A lead screw moves the shaft of a vacuum capacitor through this nut, whose head also ends the travel both ways. Heights are from the shaft's top face.

- Shaft: 13.97 mm outside, tapped M10 × 1, 15 mm deep.
- Screw: M6 × 1 stainless, greased, entering from above. At one end of travel its tip reaches only 8 mm below the shaft's top.
- Travel: 21 mm between two stop faces 24 mm apart. The lower stop is a floor with a 14 mm hole in a 17 mm chamber; the upper is a shoulder with a 15 mm hole.
- Load: up to 112 N while moving, 640 N when the motor stalls on a stop.
- It is fitted from above, down the 17 mm chamber.
- Life: 100,000 sweeps out and back. 3,000 a year.

Phosphor bronze against a greased stainless screw gives a pair that wears slowly and does not seize. The nut is turned in one chucking, so its two threads share an axis.

The stops leave exactly 3 mm for the head. At 16.5 mm across, it runs free in the chamber and lands on both stop faces; the narrower contact, at the upper shoulder, sees 640 / 37 = 17 MPa.

The shank is 13 mm long, so the screw always has at least 10 mm of full thread, head included. That is about 90 mm² of flank, or 1.2 MPa in work. A relief under the head, 8.6 mm in diameter, lets the head seat on the shaft. It is the weakest section, with 30 mm² of bronze and 21 MPa in a stall.

There is no room for a spanner in the chamber, so the head has two 2 mm holes for a pin driver.

The part in build123d (millimetres):

```python
"""Nut."""

from build123d import *

NUT_HEAD_D, NUT_HEAD_H, NUT_M, NUT_L, NUT_PIN_D, NUT_PINS = 16.5, 3, 10, 13, 2, 12.5  # M10 x 1
RELIEF_W, RELIEF_DEPTH = 2, 0.7
SCREW_M = 6
UP = (Align.CENTER, Align.CENTER, Align.MIN)


def rod(d, z0, z1, mode=Mode.ADD):
    """A cylinder on the axis, from z0 up to z1."""
    with Locations((0, 0, z0)):
        Cylinder(d / 2, z1 - z0, align=UP, mode=mode)


def rims(body, *places):
    """The round edges at these (diameter, height)."""
    circles = body.edges().filter_by(GeomType.CIRCLE)
    return [e for e in circles for d, z in places if abs(2 * e.radius - d) < 0.1 and (e.arc_center - Vector(0, 0, z)).length < 0.01]


with BuildPart() as nut:
    rod(NUT_HEAD_D, 0, NUT_HEAD_H)
    rod(NUT_M - 2 * RELIEF_DEPTH, -RELIEF_W, 0)
    rod(NUT_M, -NUT_L, -RELIEF_W)
    chamfer(rims(nut, (NUT_M, -NUT_L)), RELIEF_DEPTH)
    Hole(SCREW_M / 2)
    with PolarLocations(NUT_PINS / 2, 2):  # for a pin driver
        Hole(NUT_PIN_D / 2)

result = nut.part
```
